Above and below the 610 mm wide opening of a −30 °C freezer, the cold steel liner must be joined to the warm steel front without a metal path between them. The liner is 0.6 mm thick, flush with the opening, and ends 38 mm behind the cabinet's front face, but 48 mm behind it over the last 19.4 mm at each corner; the front flange is 0.8 mm thick, flush with that face, and starts 3.5 mm outside the opening, with a heater wire behind it from 16.5 mm outward. At the corners the part meets upright strips at 45°. It must keep injected foam from leaking out, bear 58 K between its edges and wiping with 70 % ethanol, and 4,000 are needed a year.

Heat is the main concern. A 0.6 mm steel sheet across this gap would carry about 50 × 0.0006 × 0.61 × 58 / 0.037 = 29 W. A 2 mm web of ABS carries about 0.2 × 0.002 × 0.61 × 58 / 0.037 = 0.4 W.

The section is the same all along, so I extrude it and saw 45° mitres at both ends. Its length is 610 mm at the edge of the opening.

A groove 10 mm deep and 1 mm wide takes the liner's edge and leaves 0.4 mm for sealant. Over the last 19.4 mm at each end the liner stops at the groove's mouth, so there sealant must fill the groove and bridge the seam, or foam gets through. From there the web runs forward to the front face. A lip 2.2 mm thick reaches 8.5 mm behind the steel flange, so the foam presses it against the flange and closes the joint. It ends 4.5 mm before the heater wire.

Walls of 2 to 2.5 mm cool evenly after the die. How ABS bears repeated wiping with ethanol is still to be tested.

The model, in build123d:

```python
"""Cross breaker strip."""

from functools import cache
from build123d import *

SKIN = 0.8
LAP = 20  # spare length at each end, from which the mitres are cut
WIDTH = 711
ROOM_W = 610
WALL = (WIDTH - ROOM_W) / 2
RIM = 47  # the steel flange that the gasket seals on
LINER_FRONT = -38
BREAKER_D = 48


def mitred(section, length):
    """A profile along z whose length is measured at x = 0 and grows toward +x."""
    with BuildPart() as strip:
        extrude(section, length / 2 + LAP, both=True)
        for s in (-1, 1):
            split(bisect_by=Plane((0, 0, s * length / 2), z_dir=(1, 0, -s)))
    return strip.part


def breaker_section():
    """A groove for the liner's edge, and a lip that lies behind the shell's flange."""
    with BuildSketch() as section:
        Polygon((1, 0), (1, LINER_FRONT + 2), (-2, LINER_FRONT + 2), (-2, -BREAKER_D), (0, -BREAKER_D),
                (0, LINER_FRONT), (1, LINER_FRONT), (1, -BREAKER_D), (3, -BREAKER_D), (3, -3), (12, -3),
                (12, -SKIN), (WALL - RIM, -SKIN), (WALL - RIM, 0), align=None)
    return section.sketch


@cache
def make_cross_breaker():
    return mitred(breaker_section(), ROOM_W)


result = make_cross_breaker()
```
